- Holds a short wire guide tube between the two roll pairs of a robot's wire feeder.
- Tube: 9.04 mm outside, 56 long, pressed in. It is centred between the rolls, whose axes are 86 mm apart.
- Datum: the housing's floor, and the point on it behind the tube's middle. The tube's axis lies 18 mm above the floor.
- The floor has two M4 threads, 8.75 mm above and below that point, square to the wire.
- Free room: 32 mm along the wire between two gears, 20 mm below the wire line to a third gear, and 27 mm above it to the lever pivots.
- The housing is at welding voltage, and the part may be too.
- Small forces, some metal dust. Yearly need: 1500.

This is only a seat for a tube at the right height, so I look for the shape with the least work. A 25 mm square brass bar sawn to 25 mm gives a cube that needs just three holes, drilled in a jig.

The cube fits the 32 mm between the gears with 3.5 mm on each side, and reaches 12.5 mm above and below the wire, well inside the free room.

The tube's seat is reamed to 9 mm right through, 18 mm above the base, so the tube sits with 0.04 mm of press. Above it 2.5 mm of brass remain. The two 4.5 mm screw holes pass either side of the seat with 2 mm between, and 1.5 mm to the outer faces. That is thin, but the screws only clamp the block down.

Brass cuts cleanly, needs no coating, and may share the housing's voltage.

The part in CadQuery (millimetres):

```python
"""Centre guide. The origin is the datum point on the housing's floor: x runs along the wire, y points up in the feeder, z stands off the floor."""

import cadquery as cq

CLEAR = {3: 3.4, 4: 4.5, 5: 5.5, 6: 6.6, 8: 9, 10: 11, 12: 13}
FEEDER_FLOOR = 18
WIRE_Y = 0
CENTRE_GUIDE, GUIDE_SCREWS = (25, 25, 25), 17.5

guide = cq.Workplane("XY").box(CENTRE_GUIDE[0], CENTRE_GUIDE[2], CENTRE_GUIDE[1], centered=(True, True, False))

# screws
guide = (
    guide.faces(">Z")
    .workplane(origin=(0, 0, 0))
    .pushPoints([(0, GUIDE_SCREWS / 2), (0, -GUIDE_SCREWS / 2)])
    .hole(CLEAR[4])
)

# tube seat
guide = guide.faces(">X").workplane(origin=(0, 0, FEEDER_FLOOR - WIRE_Y)).hole(9)

result = guide
```
